Design the piece that joins a hand tiller to the top of a steering shaft on a walk-behind machine.

- The shaft's top is 29.95 mm in diameter, and its upper 60 mm are free for this piece. A cross hole for an M10 bolt lies 25 mm above the lower end of that length. All positions count from the shaft's axis and that lower end.
- Two side plates, 40 mm apart inside, carry the tiller. They are clamped by that bolt and by a second M10 bolt 54 mm behind the shaft, 21 mm up.
- A flat cover lies on top, with M8 screws 36 and 70 mm behind the shaft and one in the shaft itself.
- The operator pushes sideways with 200 N, 400 mm behind the shaft.
- Outdoors; 60 a year.

Flat bar of 60 x 40 mm already has the two sizes that matter: the shaft end's height and the gap between the side plates. So the block is a 114 mm length sawn from S355 bar, then bored, drilled, tapped and powder coated. The bore, the cross holes and the threads are masked for the coating: at 0.08 mm thick it would take 0.16 mm off each diameter, and the shaft has only 0.05 mm of play in its bore. The bare bore and cross holes are greased at assembly, or the shaft and bolts would rust fast outdoors.

The steering torque is 200 N x 0.4 m = 80 N m. It passes from block to shaft through the cross bolt: 80 / 0.03 = 2.7 kN at each side of the shaft, or about 50 MPa of shear on the core of an M10 thread. The 30 mm bore leaves only 5 mm of wall at each side, but the clamped side plates back it there.

The cross holes are 10.1 mm, close on the bolts to limit play at the grips. The two M8 threads are 16 mm deep and end well above the rear bolt. The block runs 84 mm behind the axis, past the last cover screw.

The model, in FreeCAD:

```python
"""Tiller block."""

import FreeCAD as App
import Part
from FreeCAD import Vector

TILLER_W = 40
TILLER_Z = (845, 905)
TILLER_BOLTS = [(0, 870), (-54, 866)]  # y from the shaft's axis; z from the floor, as in TILLER_Z
TILLER_CAP_SCREWS, TILLER_BLOCK_Y, KINGPIN_TOP_D = (0, -36, -70), (-84, 30), 30
PITCH = {3: 0.5, 4: 0.7, 5: 0.8, 6: 1, 8: 1.25, 10: 1.5, 12: 1.75, 16: 2}
TAP_DRILL = {3: 2.5, 4: 3.3, 5: 4.2, 6: 5, 8: 6.8, 10: 8.5, 12: 10.2, 16: 14}


def bore(part, at, way, d, depth):
    """A hole in the part."""
    return part.cut(Part.makeCylinder(d / 2, depth, at, way))


def tapped(part, at, way, d, depth, core=None, core_depth=None):
    """A blind thread in the part, with its core hole; metric coarse unless the core is given."""
    part = bore(part, at, way, d, depth)
    return bore(part, at, way, core or TAP_DRILL[d], core_depth or depth + 3 * PITCH[d])


rear, front = TILLER_BLOCK_Y
high = TILLER_Z[1] - TILLER_Z[0]
part = Part.makeBox(TILLER_W, front - rear, high, Vector(-TILLER_W / 2, rear, 0))
part = bore(part, Vector(0, 0, 0), Vector(0, 0, 1), KINGPIN_TOP_D, high)
for y, z in TILLER_BOLTS:
    part = bore(part, Vector(-TILLER_W / 2, y, z - TILLER_Z[0]), Vector(1, 0, 0), 10.1, TILLER_W)
for y in TILLER_CAP_SCREWS[1:]:
    part = tapped(part, Vector(0, y, high), Vector(0, 0, -1), 8, 16)

result = part.removeSplitter()
Part.show(result)
```
